- Two of these plates, one on each side, extend the lower boom of a hose arm to its elbow pivot. 1,000 a year.
- Datum: elbow pivot (M10 bolt), x toward the lower boom.
- The boom is a tube 40 mm high that ends at x = 62. M8 bolts cross it at x = 92 and 192.
- A friction ring, 80 outside and 60 inside, is glued to the inner face round the pivot.
- The upper boom carries a 10 mm cross pin at radius 50, which passes both plates. They must stop it so that it sweeps about 127°, starting 33° from the x axis.
- A wire hoop, 142 mm in mean diameter and centred on the pivot, is fixed to the outer face and holds off a hose of 160 mm bore.
- Worst moment between the booms: 170 Nm, shared by the pair.

The plate has to carry bending, stop a pin and hold a hoop, and a flat profile can do all three. It is laser-cut from 4 mm S355 and powder-coated, with the hoop welded on.

A round head of 40 mm radius backs the friction ring and leaves 5 mm to the pin. The neck toward the boom is 44 mm wide. Its edge meets the pin at asin(27/50) = 33°. Opposite it, an ear 24 mm wide meets the pin 20° from its own middle line, which leaves 127° of sweep. The 5 mm fillets at the head end before the pin's points of contact.

The ear ends at radius 71, under the middle of the hoop's wire, so the hoop has a weld on each side of the pivot.

At the first M8 hole the pair has a section modulus of about 2,560 mm³, so 170 Nm gives 66 MPa. The bolts, 100 mm apart, take the moment as a couple of 1.7 kN.

The model, in CadQuery:

```python
"""Elbow cheek."""

from math import hypot
import cadquery as cq

HEAVY = 4
HEAD = 40
NECK = 44
EAR_W = 24
HOOP_R = 71
NECK_BOLTS = (92, 192)
PIVOT_HOLE = 10.2
NECK_HOLE = 8.2
t = HEAVY
width = NECK
bolts = NECK_BOLTS
hole = NECK_HOLE
ear = EAR_W / 2 - HOOP_R

neck_slot = (
    cq.Workplane("XY")
    .center(bolts[1] / 2, 0)
    .slot2D(bolts[1] + width, width)
    .extrude(t)
)
ear_slot = (
    cq.Workplane("XY")
    .center(ear / 2, 0)
    .slot2D(abs(ear) + EAR_W, EAR_W)
    .extrude(t)
)

result = (
    cq.Workplane("XY")
    .circle(HEAD)
    .extrude(t)
    .union(neck_slot)
    .union(ear_slot)
    .edges("|Z")
    .filter(lambda e: abs(hypot(e.Center().x, e.Center().y) - HEAD) < 0.01)
    .fillet(5)
    .faces(">Z")
    .workplane(origin=(0, 0, 0))
    .pushPoints([(0, 0)])
    .hole(PIVOT_HOLE)
    .pushPoints([(x, 0) for x in bolts])
    .hole(hole)
)
```
